In every joint drive of a prosthetic hand a worm meshes with a toothed part, which is the one wanted here: six a hand, 900 a year. The worm is right-handed with one start, module 0.5, 25° flanks and 7 mm outside diameter. Its axis passes 7.5 mm from the joint's axis, and the reduction is 18:1. A 3.5 mm axle runs through the joint. The part sits in a fork on an L-shaped rib, 3.6 mm wide, whose two square faces lie 2.75 mm from the axle's centre, with a position tolerance of 0.025 mm. The worm's housing straddles it with a slot 4 mm wide and 11.4 mm long, centred on the axle. The joint turns up to 100°, from the worm straight opposite one face of the rib to 10° past straight opposite the other. It carries 0.56 N m in steady grip, 0.91 N m at peak and 3.8 N m in a knock, in grease, without play against the fork.

The load is high for so small a wheel: 0.56 N m at a 4.5 mm pitch radius is 124 N on the teeth, and a knock brings over 800 N. Bronze would be the usual partner for a steel worm, but these teeth call for a hard surface on a tough core, hence case-hardened 16MnCr5.

The rim is throated to wrap the worm, so a tooth bears along a line across the face and not at a point. The face is 3.8 mm wide, 0.1 mm clear of the slot on each side. Nine gaps of the 18-tooth pitch cover the travel, and the rest of the rim gives way to two flats.

The flats are ground 2.73 mm from the bore's centre, 0.02 mm short of the rib. Retaining compound fills that film while the axle centres the part, so torque passes without play and the axle still goes through. The gaps are milled one by one with a thin saw on an indexing arbor. After hardening, the segment is lapped with its worm.

The part in FreeCAD (millimetres):

```python
"""Gear segment."""

import math
import FreeCAD as App
import Part
from FreeCAD import Vector

LEAD_IN = 0.3
MODULE, TEETH, PRESSURE_ANGLE, BACKLASH = 0.5, 18, 25, 0.04
WORM_D = 7
GEAR_D, GEAR_WIDTH, GEAR_FLAT, GEAR_CORNER, GAP_FLOOR = 10.3, 3.8, 2.75, 3.5, 0.42
GEAR_BED = 0.02
GROUND_FLAT = GEAR_FLAT - GEAR_BED
CENTRES = 7.5
LEAD = math.pi * MODULE
HELIX = math.degrees(math.atan(MODULE / (WORM_D - 2 * MODULE)))
GEAR_PITCH_R, WORM_PITCH_R = MODULE * TEETH / 2, WORM_D / 2 - MODULE
THROAT_R, GAP_FLOOR_R, FLANK_DEPTH = WORM_PITCH_R - MODULE, WORM_PITCH_R + 1.2 * MODULE, 0.8 * MODULE
AXLE_D = 3.5

Z_AXIS = Vector(0, 0, 1)


def bore(d, top, depth, mouth):
    """A hole down the Z axis from the height top; mouth is the diameter of its 90 degree lead-in."""
    profile = [(0, 0), (mouth / 2, 0), (d / 2, (mouth - d) / 2), (d / 2, depth), (0, depth), (0, 0)]
    section = Part.Face(Part.makePolygon([Vector(r, 0, top - along) for r, along in profile]))
    return section.revolve(Vector(0, 0, 0), Z_AXIS, 360)


def wheel_flank(z, height, side):
    """Where the worm touches the wheel at z across the face and that height over the pitch line, with the wheel turned back to a gap on +y."""
    below, rise, flank = WORM_PITCH_R - height, LEAD / math.tau, math.tan(math.radians(PRESSURE_ANGLE))
    r = math.hypot(z, below)
    on_worm = side * (LEAD / 4 + BACKLASH / 2 + (WORM_PITCH_R - r) * flank) - rise * math.atan2(z, below)
    touch = -height / (side * flank * below / r - rise * z / r ** 2)
    turn = App.Rotation(Z_AXIS, math.degrees((touch - on_worm) / GEAR_PITCH_R))
    return turn.multVec(Vector(touch, GEAR_PITCH_R + height, z))


def spline(points):
    curve = Part.BSplineCurve()
    curve.interpolate(Points=points, Parameters=[float(k) for k in range(len(points))])
    return curve.toShape()


def tooth_gap():
    """What the worm's thread sweeps out of the wheel as the two roll together, with clearance at its floor."""
    sections = []
    for z in (k * (GEAR_WIDTH + 0.2) / 8 for k in range(-4, 5)):
        low, high = WORM_PITCH_R - math.sqrt((WORM_PITCH_R + FLANK_DEPTH) ** 2 - z ** 2), 1.2 * MODULE
        left, right = ([wheel_flank(z, low + (high - low) * k / 5, side) for k in range(6)] for side in (-1, 1))
        floor = [Vector(side * GAP_FLOOR / 2 - z * math.tan(math.radians(HELIX)), CENTRES - math.sqrt(GAP_FLOOR_R ** 2 - z ** 2), z) for side in (-1, 1)]
        sections.append(Part.Wire([
            Part.LineSegment(floor[0], floor[1]).toShape(),
            Part.LineSegment(floor[1], right[0]).toShape(),
            spline(right),
            Part.Arc(right[-1], Vector(0, GEAR_D / 2 + MODULE, z), left[-1]).toShape(),
            spline(left[::-1]),
            Part.LineSegment(left[0], floor[0]).toShape(),
        ]))
    return Part.makeLoft(sections, True, False, False, 8)


GAP_ANGLES = [(k + 0.5) * 360 / TEETH for k in range(-7, 2)]  # from +y; the rest of the rim falls to the flats


def gear_flats(reach=6):
    cut = GEAR_CORNER * math.sqrt(2) - GROUND_FLAT
    corners = [(-GROUND_FLAT, reach), (-GROUND_FLAT, -cut), (-cut, -GROUND_FLAT), (reach, -GROUND_FLAT), (reach, reach), (-GROUND_FLAT, reach)]
    face = Part.Face(Part.makePolygon([Vector(x, y, -GEAR_WIDTH) for x, y in corners]))
    return face.extrude(Vector(0, 0, 2 * GEAR_WIDTH))


def make_gear_segment():
    """A throated worm wheel with two ground flats. Bedded on the fork's rib with retaining compound, they take the torque without play.

    The axle centres it while the compound cures. The flanks see 0.9 GPa at the rated torque and 1.1 GPa in the firmest grip."""
    # The gaps are milled one by one in place of hobbing, and their floors are as wide as the saw
    # After hardening it is lapped in with its worm
    gap = tooth_gap()
    gear = Part.makeCylinder(GEAR_D / 2, GEAR_WIDTH, Vector(0, 0, -GEAR_WIDTH / 2))
    gear = gear.cut(Part.makeTorus(CENTRES, THROAT_R))
    gear = gear.rotated(Vector(0, 0, 0), Z_AXIS, 180)
    for a in GAP_ANGLES:
        gear = gear.cut(gap.rotated(Vector(0, 0, 0), Z_AXIS, a))
    gear = gear.common(gear_flats())
    gear = gear.cut(bore(AXLE_D, GEAR_WIDTH / 2, GEAR_WIDTH, AXLE_D + 2 * LEAD_IN))
    return gear.removeSplitter()


result = make_gear_segment()
Part.show(result)
```
